The elbow shaft of a robot runs right through a cast fork, and both of its ends need covering. One end is flush with the fork. At the other a locknut, 36 mm across and 8 mm thick, sits on the fork's face, and the shaft's thread stands 10 mm out.

Each side of the fork has a machined round face, 76 mm in diameter, centred on the shaft. It has four M4 threads on a 62 mm circle.

The cover keeps water and grit away from nut and shaft, and it meets knocks when the arm is serviced. It carries no working load. It swings with the arm, so keep it light. Two per robot make 2,000 a year.

One shape can serve both ends if it clears the nut, so I design for that end and use it twice. It is turned from 6061-T6 bar: light, rust-free, and round like the face it covers.

The flange matches the fork's 76 mm face and is 6 mm thick. It has no groove for a seal, and water would creep in between two dry metal faces, so it is bedded on sealing compound. Four 4.5 mm holes lie on the 62 mm circle, each with an 8 mm counterbore 3.5 mm deep. That sinks most of the screw's head and leaves 2.5 mm under it.

A boss of 46 mm rises to 15 mm in all. Inside is a room 39 mm wide and 11 mm deep. It clears the 36 mm nut by 1.5 mm all round and the 10 mm thread end by 1 mm. The wall is then 3.5 mm and the top 4 mm, enough for knocks. Outer corners have a 1.5 mm chamfer, so a blow doesn't raise a sharp burr.

The model, in CadQuery:

```python
"""Elbow cap."""

import cadquery as cq

CLEAR = {3: 3.4, 4: 4.5, 5: 5.5, 6: 6.6, 8: 9, 10: 11, 12: 13.5, 16: 18}
LEAD = 1.5  # lead-in on each outer corner

PIN_TAIL = 10
CAP, CAP_T, CAP_BOSS, CAP_H = 76, 6, 46, 15
CAP_CIRCLE = 62
CAP_ROOM = 39

flange = cq.Workplane("XY").circle(CAP / 2).extrude(CAP_T).edges("%CIRCLE").chamfer(LEAD)
boss = cq.Workplane("XY").circle(CAP_BOSS / 2).extrude(CAP_H).faces(">Z").edges().chamfer(LEAD)
room = cq.Workplane("XY").circle(CAP_ROOM / 2).extrude(PIN_TAIL + 1)

result = (
    flange.union(boss)
    .cut(room)
    .copyWorkplane(cq.Workplane("XY", origin=(0, 0, CAP_T)))
    .polarArray(CAP_CIRCLE / 2, 45, 360, 4)
    .cboreHole(CLEAR[4], 8, 3.5)
)
```
